At the tail of a timber conveyor the belt turns round an idle roller. Design its shell. The belt runs directly on it and should be drawn towards the middle of the lane, because sawdust and uneven loads push it aside.

The belt is 660 mm wide and 3 mm thick, and runs at 16 m/min. The roller's largest diameter is 90 mm, so that its top is level with the deck. Bearing blocks stand 700 mm apart, and the bearings' middles 735 mm. Each end takes a steel stub with a plug of 81.06 mm diameter and 25 mm length, whose outer face lies 4 mm inside the shell's end.

If the belt jams, the motor can pull each strand with its peak of 200 N·m / 46.5 mm = 4.3 kN, so 8.6 kN in all. Number per year: 40.

A belt climbs towards the larger diameter, so the shell is crowned. The middle 400 mm is a 90 mm cylinder, and the last 135 mm at each end taper to 89 mm. The length of 670 mm leaves 5 mm beside the belt on each side.

Turning suits this, as tapers and seats are both round. The stock is S355 tube, bored to 80 mm, which gives a 5 mm wall in the middle. A jammed belt bends the shell by 5 × 8600 × 735³ / (384 × 210,000 × 1,210,000) = 0.17 mm. That is about a third of the 0.5 mm crown, so the crown still works.

The end seats are 81 mm in diameter and 29 mm deep. The plugs go in with 0.06 mm of interference, led by 1 mm chamfers, and a weld fills the corner in the 4 mm left at the rim. Taper and seat together leave about 4 mm of wall there.

CAD program (build123d, mm):

```python
"""Tail roller tube."""

import math
from build123d import *

PZ = (0, 0, 1)
UP = (Align.CENTER, Align.CENTER, Align.MIN)
SIDES = (-1, 1)  # the shell's two ends, along z
LEAD_IN = 1
ROLLER_D, ROLLER_L = 90, 670
CROWN, CROWN_L = 0.5, 135
ROLLER_WALL = 5
STUB_L = 25
STUB_IN = 4
STUB_WALL = 4.5


def aim(point, way=PZ, x=None):
    """A place with its z axis along way."""
    return Location(Plane(origin=point, x_dir=x, z_dir=way))


def drill(d, depth, way, points):
    with Locations(*[aim(p, way) for p in points]):
        Cylinder(d / 2, depth, align=UP, mode=Mode.SUBTRACT)


def round_edges(builder, d):
    """The round edges of that diameter, level by level from below."""
    return builder.edges().filter_by(GeomType.CIRCLE).filter_by(lambda edge: math.isclose(2 * edge.radius, d)).group_by(Axis.Z)


def crowned(bore):
    r, end = ROLLER_D / 2, ROLLER_L / 2
    with BuildPart() as shell:
        with BuildSketch(Plane.XZ):
            Polygon((bore / 2, -end), (r - CROWN, -end), (r, CROWN_L - end), (r, end - CROWN_L), (r - CROWN, end), (bore / 2, end), align=None)
        revolve(axis=Axis.Z)
    return shell.part


def stub_seats(shell, tube):
    seat = tube - 2 * STUB_WALL
    for s in SIDES:
        drill(seat, STUB_IN + STUB_L, (0, 0, -s), [(0, 0, s * ROLLER_L / 2)])
    levels = round_edges(shell, seat)
    chamfer(levels[0] + levels[-1], LEAD_IN)


with BuildPart() as tube:
    add(crowned(ROLLER_D - 2 * ROLLER_WALL))
    stub_seats(tube, ROLLER_D)

result = tube.part
```
